A survey boat measures depth under a prism that is tracked from shore. This tube is the main length of the pole between them; crews slide it for depth and draw it out for transport.

Datum: its lower end; heights in mm.

- The lower end stands in a foot socket, 25.3 bore and 39 deep. An M5 screw crosses it at 9, turned 45° from the lead's exit.
- A 4 mm transducer lead comes up inside and leaves sideways at 58, through a rubber grommet for an 8 mm hole. Lead and grommet stay with the foot when the tube is drawn up.
- A guide of 25.4 bore, 66 long, has its middle at 160. The tube slides 45 up and 35 down in it, held by a thumb screw.
- The upper end meets a stop at 665 in a coupler socket, 25.1 bore.
- 1 N on the prism, 737 above the guide's middle, may move it 5 mm.
- Wet and sunny.

Guide, foot and coupler all suit 25 mm pipe, so the part is stock PVC pipe sawn to 665 mm, then drilled and slotted. In a UV-stabilised grade, which the sun calls for, it needs no finish, and solvent joins it to the coupler.

Stiffness settles the wall. At 2.8 mm the section's second moment is 12,200 mm⁴. With the tube slid fully up, the prism is about 749 mm above the guide's top, so 1 N bends the pole 1 × 749³ / (3 × 3,000 × 12,200) = 3.8 mm. The thicker wall also stands up to the thumb screw.

An 8 mm hole on one side takes the grommet. A slot 5 mm wide runs from it to the lower end. With that, the tube lifts off over the lead, which need not be unplugged or pulled through.

The 5.5 mm cross hole, 9 mm from the end, passes the M5 screw. It brings the tube back to the same height and direction each time. At 45° round from the slot, it leaves whole wall between the two.

CAD program (FreeCAD, mm):

```python
"""Pole tube."""

import FreeCAD as App
import Part
from FreeCAD import Vector

M5_CLEAR = 5.5
PIPE_D = 25
PIPE_WALL = 2.8
FOOT_Z = 203
FOOT_L = 82
FOOT_KNOB_TURN = -45
POLE_SEAT = 39
FOOT_SCREW_Z = 52
POLE_Z = FOOT_Z + FOOT_L - POLE_SEAT
COUPLER_Z = 912
COUPLER_STOP = 1
LEAD_HOLE_Z = 304
LEAD_HOLE_D = 8
LEAD_SLOT_W = 5  # open to the pole's end, so that lead and grommet stay with the foot


def pipe(length, wall=PIPE_WALL, d=PIPE_D):
    return Part.makeCylinder(d / 2, length).cut(Part.makeCylinder(d / 2 - wall, length))


POLE_CROSS_HOLE = App.Placement(
    Vector(0, 0, FOOT_Z + FOOT_SCREW_Z - POLE_Z),
    App.Rotation(Vector(0, 0, 1), FOOT_KNOB_TURN) * App.Rotation(Vector(0, 1, 0), 90),
)

tube = pipe(COUPLER_Z - COUPLER_STOP - POLE_Z)

lead_hole = Part.makeCylinder(LEAD_HOLE_D / 2, PIPE_D)
lead_hole.rotate(Vector(0, 0, 0), Vector(0, 1, 0), 90)
lead_hole.translate(Vector(0, 0, LEAD_HOLE_Z - POLE_Z))
tube = tube.cut(lead_hole)

lead_slot = Part.makeBox(PIPE_D, LEAD_SLOT_W, LEAD_HOLE_Z - POLE_Z, Vector(0, -LEAD_SLOT_W / 2, 0))
tube = tube.cut(lead_slot)

cross_hole = Part.makeCylinder(M5_CLEAR / 2, 2 * PIPE_D, Vector(0, 0, -PIPE_D))
tube = tube.cut(cross_hole.transformed(POLE_CROSS_HOLE.toMatrix()))

result = tube.removeSplitter()
Part.show(result)
```
